This is the body of a 500 W wheel motor, built from a loose stator and rotor. It must line them up with the reducer and lead the stator's heat out. Depths count inboard from the reducer's mounting face.

- Reducer: case 108 mm across, pilot 68 mm and 4 mm long, six M5 threads on a 96 mm circle. The front rotor bearing sits in it.
- Carrier: 8 mm plate with an 82.4 mm bore, 8 mm inboard of the face. Long screws clamp the housing between plate and reducer.
- Stator: 68 mm across, at depth 11 to 41; windings 64 mm across stand out 5 mm at each end.
- Rear rotor bearing: 28 x 8 mm, at depth 52 to 60. The shaft runs on through it.
- At depth 62: a brake on three M3 screws, 42 mm circle, and three M3 pillars on a 60 mm circle between them. A cover with a 71 mm bore fits over this end.
- Three motor leads leave together 28.8 mm off the axis, in line with one of the brake screws.
- 1,600 a year.

Rotor and stator run true only if the stator bore, the reducer's pilot and the rear bearing seat share one axis. So I turn the housing from 6061 bar and bore all of them in one chucking. The 68 mm bore takes both pilot and stator. It steps to 66 mm at depth 41, which stops the stator and still clears its windings. Aluminium carries the heat from the bonded stator to the outside.

The flange is 108 x 8 mm, with six 5.5 mm holes for the clamping screws. The barrel is 82 mm and passes the carrier's bore. Twelve milled flutes, 3.5 mm deep, leave 3.5 mm of wall over the stator; they start 10 mm behind the flange, so its root stays full.

The inboard wall is 12 mm thick. It holds the bearing seat and gives the six M3 threads their length. A 23 mm opening passes the shaft and a 7 mm hole the leads. A 70.9 mm spigot, 3 mm long, centres the cover.

CAD program (CadQuery, mm):

```python
"""Motor housing. z = 0 is the reducer's mounting face and z points outboard, so a depth of 41 is z = -41."""

import math
import cadquery as cq


def polar(radius, *degrees):
    return [(radius * math.cos(math.radians(a)), radius * math.sin(math.radians(a))) for a in degrees]


def bolt_circle(diameter, count, start=0):
    return polar(diameter / 2, *(start + 360 * k / count for k in range(count)))


FLANGE_D, FLANGE_T, FLANGE_SCREWS = 108, 8, bolt_circle(96, 6)
HOUSING_D, HOUSING_END, END_WALL, STATOR_D, STACK = 82, -62, 12, 68, (-41, -11)
HOUSING_FLUTES = dict(count=12, cutter=12, root=37.5, length=4, floor=-18)
BEARING_D = 28
ROTOR_BEARINGS = (-60, -3)
BRAKE_SCREWS = bolt_circle(42, 3)
DRIVER_SCREWS = bolt_circle(60, 3, 60)
DRIVER_BORE = 71
LEAD_R = 28.8
LEAD_ANGLES = (120, 240)
PHASE_LEAD, BRAKE_LEAD = polar(LEAD_R, *LEAD_ANGLES)


def turned(*profile):
    """A body of revolution about z from (diameter, z) corners."""
    return cq.Workplane("XZ").polyline([(d / 2, z) for d, z in profile]).close().revolve(360, (0, 0, 0), (0, 1, 0))


def flute_cutters(flutes):
    return (
        cq.Workplane("XY", origin=(0, 0, flutes["floor"]))
        .polarArray(flutes["root"] + flutes["cutter"] / 2, 180 / flutes["count"], 360, flutes["count"])
        .slot2D(flutes["length"] + flutes["cutter"], flutes["cutter"], 90)
        .extrude(HOUSING_END)
    )


def motor_housing_blank():
    spigot, seat, wall = DRIVER_BORE - 0.1, ROTOR_BEARINGS[0], HOUSING_END + END_WALL
    return turned((23, HOUSING_END), (spigot - 1, HOUSING_END), (spigot, HOUSING_END + 0.5), (spigot, HOUSING_END + 3), (HOUSING_D - 1, HOUSING_END + 3), (HOUSING_D, HOUSING_END + 3.5),
                  (HOUSING_D, -FLANGE_T), (FLANGE_D - 1, -FLANGE_T), (FLANGE_D, 0.5 - FLANGE_T), (FLANGE_D, -0.5), (FLANGE_D - 1, 0),
                  (STATOR_D + 1, 0), (STATOR_D, -0.5), (STATOR_D, STACK[0]), (STATOR_D - 2, STACK[0]), (STATOR_D - 2, wall),
                  (BEARING_D + 1, wall), (BEARING_D, wall - 0.5), (BEARING_D, seat), (23, seat))


mounting_face = cq.Workplane("XY")
end_face = cq.Workplane("XY", origin=(0, 0, HOUSING_END))

result = (
    motor_housing_blank()
    .cut(flute_cutters(HOUSING_FLUTES))
    .cut(mounting_face.pushPoints(FLANGE_SCREWS).circle(5.5 / 2).extrude(-FLANGE_T))
    .cut(end_face.pushPoints(BRAKE_SCREWS + DRIVER_SCREWS).circle(3 / 2).extrude(END_WALL))
    .cut(end_face.pushPoints([PHASE_LEAD]).circle(7 / 2).extrude(END_WALL))
)
```
